Design the shaft that carries a toy quadcopter's propeller and its driven gear, turning at up to 6,000 rpm with 6.7 mN·m and 0.6 N of thrust, which pulls the propeller upward. Heights count from the gear's lower face: the gear's hub is 3.6 mm long with a 2.17 mm bore and is pressed on from above; two oil-filled bronze bushes of 2 mm bore lie at 4.0 to 6.0 and 29.9 to 31.9 mm. The propeller's hub runs from 31.9 to 42.9 mm, with a round 2 mm bore that turns D-shaped at 35.9 mm, its flat 0.73 mm from the axis, and a 1.2 mm screw crosses it at 38.3 mm, square to the flat. Blades will hit furniture and grass, the air may be damp, and 400,000 shafts are needed a year.

Thrust pulls the shaft up through the gear, so it needs a shoulder below it. Heading forms a 3.2 × 0.7 mm head from wire with almost no waste, which suits 400,000 a year. Stainless steel 420 resists damp and can be hardened, for wear in the bushes and against bending in a blade strike.

The gear's seat is a 2.2 mm knurl, 3.2 mm long, for the 2.17 mm bore. The rest is ground to 1.96 mm, which gives 0.04 mm of running play in the bushes and lets the gear slide freely down to its knurl.

From 35.9 mm up, a flat is ground 0.7 mm from the axis. It drives the propeller, and the step at its lower end is the shoulder on which the hub seats. It also lines up the 1.25 mm cross hole with the hub's screw. The hole leaves about 0.36 mm of steel on each side, the shaft's thinnest section. The top edge has a 0.3 mm lead-in.

The model, in CadQuery:

```python
"""Rotor shaft. The gear's lower face, from which the brief counts heights, is at z = -10.4."""

import cadquery as cq

GEAR_HUB_Z = (-10.4, -6.8)
SHAFT = 1.96
SHAFT_TOP = 30
SHAFT_HEAD, KNURL, KNURL_L = (3.2, 0.7), 2.2, 3.2  # the gear is pressed over the knurl until it seats on the head
PROP_TOP = 32.5
HUB_L = 11
CROSS_Z, CROSS_SCREW = -4.6, 1.2  # close under the blades, where the shaft is hardly bent
FLAT_Z, FLAT = -7, 0.7  # the shaft's flat clocks the hub, which seats on its shoulder

seat, r = GEAR_HUB_Z[0], SHAFT / 2
shaft = (
    cq.Workplane("XZ")
    .polyline([
        (0, seat - SHAFT_HEAD[1]),
        (SHAFT_HEAD[0] / 2 - 0.2, seat - SHAFT_HEAD[1]),
        (SHAFT_HEAD[0] / 2, seat - SHAFT_HEAD[1] + 0.2),
        (SHAFT_HEAD[0] / 2, seat),
        (KNURL / 2, seat),
        (KNURL / 2, seat + KNURL_L),
        (r, seat + KNURL_L),
        (r, SHAFT_TOP - 0.3),
        (r - 0.3, SHAFT_TOP),
        (0, SHAFT_TOP),
    ])
    .close()
    .revolve(360, (0, 0), (0, 1))
)
flat = (
    cq.Workplane("XY", origin=(0, -FLAT - SHAFT, PROP_TOP + FLAT_Z))
    .box(2 * SHAFT, SHAFT, HUB_L, centered=(True, False, False))
)
cross_hole = (
    cq.Workplane("XZ", origin=(0, 0, PROP_TOP + CROSS_Z))
    .circle((CROSS_SCREW + 0.05) / 2)
    .extrude(SHAFT, both=True)
)

result = shaft.cut(flat).cut(cross_hole)
```
